- The head of a dinosaur figure turns from side to side on an upright pin that stands on the neck. This part joins the head to the bearings on that pin.
- Datum: the underside of the skull's floor, a steel plate 10 mm thick with a 50.2 mm hole round the pin. Four M6 threads lie round the hole on a 62 mm circle.
- Two sealed ball bearings, 20 x 42 x 12 mm, sit on the pin from 0 to 12 mm and from 54 to 66 mm above the datum. A spacer up to 27 mm across stands between their inner rings.
- Load: the head's weight and a hand's 150 N on the snout, together 91 N m that tip the head.
- Movement: 41° to and fro, 12 times a minute.
- A rod's joint moves with the head and leaves a radius of 40 mm free above the plate. Nothing may stand below the plate.
- 12 a year; damp.

The bearings' centres are 54 mm apart, so 91 N m loads each with 1.7 kN. They only run freely if both seats are in line, so I turn the part from bar and bore both seats in one chucking.

The barrel is 50 mm across, which leaves 4 mm of wall round the 42 mm bearings. Both are pressed in. Between the seats the bore narrows to 37 mm, so each outer ring has a 2.5 mm shoulder, and the spacer passes with room to spare.

A flange of 75 x 8 mm rests on the skull's floor. Below it, a spigot 10 mm long and 49.95 mm across centres the part in the hole and ends flush with the underside. The 10 mm screw heads on the 62 mm circle stand 1 mm clear of the barrel and 1.5 mm inside the rim. S235 is enough, zinc-plated against damp.

CAD program (CadQuery, mm):

```python
"""Head housing."""

import cadquery as cq

LEAD_IN = 0.8
M6_CLEAR = 6.6
BALL_OUTSIDE = 42
BALL_WIDE = 12
SKULL_THICK = 10
HOUSING_D, HOUSING_LENGTH, HOUSING_FLANGE, HOUSING_LIP, HOUSING_CIRCLE, HOUSING_WAIST = 50, 66, 75, 8, 62, 37
HOUSING_SEAT = BALL_OUTSIDE - 0.02  # N7

housing = (
    cq.Workplane("XY")
    .circle((HOUSING_D - 0.05) / 2)
    .extrude(SKULL_THICK)
    .faces(">Z").workplane()
    .circle(HOUSING_FLANGE / 2)
    .extrude(HOUSING_LIP)
    .faces(">Z").workplane()
    .circle(HOUSING_D / 2)
    .extrude(HOUSING_LENGTH - SKULL_THICK - HOUSING_LIP)
    .faces(">Z").workplane()
    .cboreHole(HOUSING_WAIST, HOUSING_SEAT, BALL_WIDE)
    .faces("<Z").workplane()
    .hole(HOUSING_SEAT, BALL_WIDE)
    .faces("<Z or >Z").edges()
    .chamfer(LEAD_IN)
    .copyWorkplane(cq.Workplane("XY", origin=(0, 0, SKULL_THICK + HOUSING_LIP)))
    .polarArray(HOUSING_CIRCLE / 2, 45, 360, 4)
    .hole(M6_CLEAR, HOUSING_LIP)
)

result = housing
```
